Design a guide wheel that turns candle wick from a supply roll down into a feed. We build 10 a year.

The wick is 1 to 3 mm thick, soft and sometimes waxed. It arrives up to about 11° out of the wheel's plane as the roll empties from side to side. It runs at up to 250 mm/s in steps, and loads the wheel with up to 40 N.

Measured from the axle's axis and the wheel's middle plane:

- The bearing is a sealed 6202: 35 mm outside, 11 mm wide, centred on the middle plane. Its inner ring is clamped on the axle.
- Fixed cheeks stand 8 mm to each side. The wick must not slip down between wheel and cheek.
- A tube's end comes up to 65.5 mm below the axis, and a finger's 25 mm must stay free above it.

The wheel has to stay on its bearing without further parts. Expect lint.

To keep out a 1 mm wick, the gap at each cheek must be smaller than that. A width of 14.5 mm leaves 0.75 mm.

I turn the wheel from HDPE. It is light to start and stop, waxed wick doesn't stick to it, and it gives enough to snap over a bearing. Rim, groove and seat are cut in one chucking so that they run true.

The seat is 34.92 mm, a light press on the 35 mm ring. The bearing enters past a barb of 34.2 mm, which stretches the plastic by 0.8 / 34.2 = 2.3%, and stops against a 31 mm lip. Barb and lip then hold it on both sides.

The groove is 7 mm deep, 10 mm wide at the mouth and 3 mm at the floor. Its flanks lean 27°, so wick that arrives 11° askew still slides to the floor. The 78 mm rim gives a groove floor of 64 mm, a gentle bend for 3 mm wick.

The part in build123d (millimetres):

```python
"""Wheel. Origin: on the axle's axis, in the side face where the bearing enters. Z runs along the axle, and the middle plane is at z = 7.25."""

from build123d import *

LEAD_IN = 0.5
SMALL_EDGE = 0.3
WHEEL_D = 78
WHEEL_W = 14.5
GROOVE_DEPTH, GROOVE_MOUTH, GROOVE_FLOOR = 7, 10, 3
BEARING_D = 35
BEARING_W = 11


class Outline(BaseSketchObject):
    """A polygon of corners (u, v) or (u, v, radius)."""

    def __init__(self, corners, mode=Mode.ADD):
        face = Face(Wire.make_polygon([corner[:2] for corner in corners]))
        for u, v, *radius in corners:
            if radius:
                face = face.fillet_2d(radius[0], [face.vertices().sort_by_distance((u, v, 0))[0]])
        super().__init__(face, mode=mode)


def turn(profile, mode=Mode.ADD):
    """Revolves a half section of (radius, z) about Z."""
    with BuildSketch(Plane.XZ) as section:
        Outline(profile)
    revolve(section.sketch, Axis.Z, mode=mode)


def barrel(d, z0, z1, edge=LEAD_IN):
    """The outside of a turned length, chamfered at both ends."""
    return [(d / 2 - edge, z0), (d / 2, z0 + edge), (d / 2, z1 - edge), (d / 2 - edge, z1)]


WHEEL_LIP_D, WHEEL_BARB_D, WHEEL_SEAT_D, BEARING_AT = 31, BEARING_D - 0.8, BEARING_D - 0.08, (WHEEL_W - BEARING_W) / 2
WHEEL_MOUTH = [(BEARING_D / 2 + SMALL_EDGE, 0), (WHEEL_BARB_D / 2, BEARING_AT - 0.5)]
WHEEL_SEAT = [(WHEEL_BARB_D / 2, BEARING_AT), (WHEEL_SEAT_D / 2, BEARING_AT), (WHEEL_SEAT_D / 2, BEARING_AT + BEARING_W)]
WHEEL_LIP = [(WHEEL_LIP_D / 2, BEARING_AT + BEARING_W), (WHEEL_LIP_D / 2, WHEEL_W)]

rim, floor, mid = WHEEL_D / 2, WHEEL_D / 2 - GROOVE_DEPTH, WHEEL_W / 2
with BuildPart() as wheel:
    turn(barrel(WHEEL_D, 0, WHEEL_W) + (WHEEL_MOUTH + WHEEL_SEAT + WHEEL_LIP)[::-1])
    turn([(floor, mid - GROOVE_FLOOR / 2), (rim, mid - GROOVE_MOUTH / 2), (rim, mid + GROOVE_MOUTH / 2), (floor, mid + GROOVE_FLOOR / 2)], Mode.SUBTRACT)

result = wheel.part
```
